- Holds a 4 mm polyurethane tube in a push-in air socket. The tube slides in freely and must not pull out until released.
- Datum: top of the support ring that carries this part; depths measured inward along the tube.
- Socket bore: 7.5 mm.
- Support ring: carries the part outside 6.5 mm diameter. Inside is a hollow that narrows to 5.2 mm at 1.7 deep, where its floor begins.
- A brass guide, 6.5 mm bore, ends 0.2 above the datum.
- Release: a plastic nose 5.0 mm across pushes inward by 0.45 after first contact. The tube must then be free.
- Air at 1.0 MPa pushes the tube out with 12.6 N; users also tug on it.
- 200,000 a year.

Teeth that lean inward let the tube pass one way and dig in when it is pulled back. Six teeth, each 1.1 mm wide, share the air's 12.6 N at 2.1 N apiece. Resistance to a hard tug is to be tested.

Their tips lie on a 3.7 mm circle, so each bites 0.15 mm into the tube. They slope down at 55° and reach 1.4 mm below the datum, clear of the hollow's floor. When the nose pushes on them they should open to about 4.35 mm, which frees the tube.

The teeth bend at every insertion and release, so the material is 301 spring steel, only 0.1 mm thick. The bend at the root has a 0.4 mm inside radius.

The rim runs from 6.4 to 7.4 mm. It fits the socket with 0.05 mm a side and lies loose in its 0.2 mm slot. A strip tool pierces the star, bends the teeth and blanks the rim.

CAD program (build123d, mm):

```python
"""Grip ring."""

from math import cos, radians, sin
from build123d import *

TUBE_D = 4
GRIP_D = 7.4
GRIP_WINDOW_D = 6.4
GRIP_THICK = 0.1
GRIP_BITE = 0.15
TEETH, TOOTH_WIDTH, TOOTH_ROOT, TOOTH_BEND, TOOTH_ANGLE = 6, 1.1, 3.1, 0.4, 55
TOOTH_KNEE = TOOTH_ROOT - (TOOTH_BEND + GRIP_THICK) * sin(radians(TOOTH_ANGLE))  # radius at which a tooth's face runs straight
TOOTH_LENGTH = (TOOTH_KNEE - TUBE_D / 2 + GRIP_BITE) / cos(radians(TOOTH_ANGLE))


def half_section(*points):
    """The section of a round piece about Z, from (diameter, z) points."""
    with BuildSketch(Plane.XZ) as section:
        with BuildLine():
            Polyline(*[(d / 2, z) for d, z in points], close=True)
        make_face()
    return section.sketch


def band(inner, outer, z, width):
    """The section of a groove or a plain ring, from z upward."""
    return half_section((inner, z), (outer, z), (outer, z + width), (inner, z + width))


angle, rim = radians(TOOTH_ANGLE), (GRIP_WINDOW_D + GRIP_D) / 4
inward = Vector(-cos(angle), -sin(angle)) * TOOTH_LENGTH
with BuildPart(mode=Mode.PRIVATE) as tooth:
    with BuildSketch(Plane.XZ):
        with BuildLine():
            outer = CenterArc((TOOTH_ROOT, -TOOTH_BEND), TOOTH_BEND + GRIP_THICK, 90, TOOTH_ANGLE)
            inner = CenterArc((TOOTH_ROOT, -TOOTH_BEND), TOOTH_BEND, 90, TOOTH_ANGLE)
            Polyline(outer @ 1, outer @ 1 + inward, inner @ 1 + inward, inner @ 1)
            Polyline(outer @ 0, (rim, GRIP_THICK), (rim, 0), inner @ 0)
        make_face()
    extrude(amount=TOOTH_WIDTH / 2, both=True)
with BuildPart() as ring:
    revolve(band(GRIP_WINDOW_D, GRIP_D, 0, GRIP_THICK), Axis.Z)
    with PolarLocations(0, TEETH):
        add(tooth.part)

result = ring.part
```
